- A contact that plugs a 60 A switch unit onto busway bars. Two, back to back, grip each of three phase bars, 3.2 mm thick; one alone wipes each of two earth bars. One shape must serve both.
- Datum: the plane where two leaves touch, and the box floor's outer face (y = 0, negative toward the busway), mm.
- Contact with the bar: about y -26.
- Cable: M5 bolt at y 24 for phases. Earth leaves sit 3 further out, to connect first.
- Insulating base: openings 24 wide, with room to 4.7 from the datum plane. It can hold a shoulder up to 30.4 wide between y 4.5 and 8.5.
- Cover above it: opening 16.2 wide, and 3.1 thick for two leaves.
- Load: 30 A a leaf, and repeated plugging without losing grip.
- Indoor, warm. Quantity: 16,000 a year.

The leaf must be conductor and spring at once. Beryllium copper strip, bought hard, has half the conductivity of copper but yields at 650 MPa, so no backing spring is needed. At 16,000 a year a die and multi-slide tooling pay. Silver plating keeps the contact resistance low.

The strip is 1.5 mm thick. It bows outward, returns to the bar at y -26 and flares at the tip to find the bar. Two leaves stand 1.6 mm apart there, so a 3.2 mm bar spreads each by 0.78 mm. The free length runs from the ears' edge at y 4.6 to the contact at y -25.7. Over these 30.3 mm that gives:

- force: 3 x 138,000 x 6.2 / 30.3³ x 0.78 = about 72 N
- stress: 1.5 x 138,000 x 1.5 x 0.78 / 30.3² = about 260 MPa

Ears 30 mm wide and 3.8 mm high lock the phase leaves between base and cover. The terminal end is 16 mm wide; beside its 5.5 mm hole the current density is 30 / (10.5 x 1.5) = 1.9 A/mm².

CAD program (CadQuery, mm):

```python
"""Finger leaf. Two leaves back to back grip a bar of 3.2; one alone wipes an earth bar."""

import cadquery as cq

CLEAR5 = 5.5
FLOOR_Y = 4.5
COVER_Y = 8.5
FINGER_BOLT_Y = 24
CONTACT_T = 1.5
CONTACT_R = 3


def outline(plane, depth, corners):
    """A polygon of corners (u, v) or (u, v, radius), extruded by depth to both sides of the plane."""
    body = cq.Workplane(plane).polyline([c[:2] for c in corners]).close().extrude(depth, both=True)
    for u, v, r in (c for c in corners if len(c) > 2 and c[2]):
        middle = body.plane.toWorldCoords((u, v)).toTuple()
        body = body.edges(cq.selectors.NearestToPointSelector(middle)).fillet(r)
    return body


def strip(t, r, *path):
    """The section of sheet t thick along a middle line, bent to r inside."""
    points = [cq.Vector(*p) for p in path]
    ways = [(b - a).normalized() for a, b in zip(points, points[1:])]
    rows = {1: [], -1: []}
    for corner, a, b in zip(points, ways[:1] + ways, ways + ways[-1:]):
        turn = a.cross(b).z
        for side, row in rows.items():
            p = corner + cq.Vector(0, 0, 1).cross(a + b) * (side * t / 2 / (1 + a.dot(b)))
            row.append((p.x, p.y, 0 if turn == 0 else r + t * (turn * side < 0)))
    return rows[1] + rows[-1][::-1]


def mirrored(*half):
    """A path and its mirror image about u = 0."""
    return [(-u, *rest) for u, *rest in half[::-1]] + list(half)


top, z = FINGER_BOLT_Y + 8, CONTACT_T / 2
sheet = outline("YZ", 15, strip(CONTACT_T, CONTACT_R, (top, z), (3, z), (-6, 3.5), (-19, 3.5), (-26, 1.3), (-31, 3.7)))
plan = outline("XY", 10, mirrored((8, top, 2), (8, COVER_Y - 0.1), (15, COVER_Y - 0.1, 1), (15, FLOOR_Y + 0.1, 1),
                                  (11, FLOOR_Y + 0.1), (11, -17, 1), (6, -17, 1), (6, -35)))
bolt_hole = cq.Workplane("XY").center(0, FINGER_BOLT_Y).circle(CLEAR5 / 2).extrude(10, both=True)

result = sheet.intersect(plan).cut(bolt_hole)
```
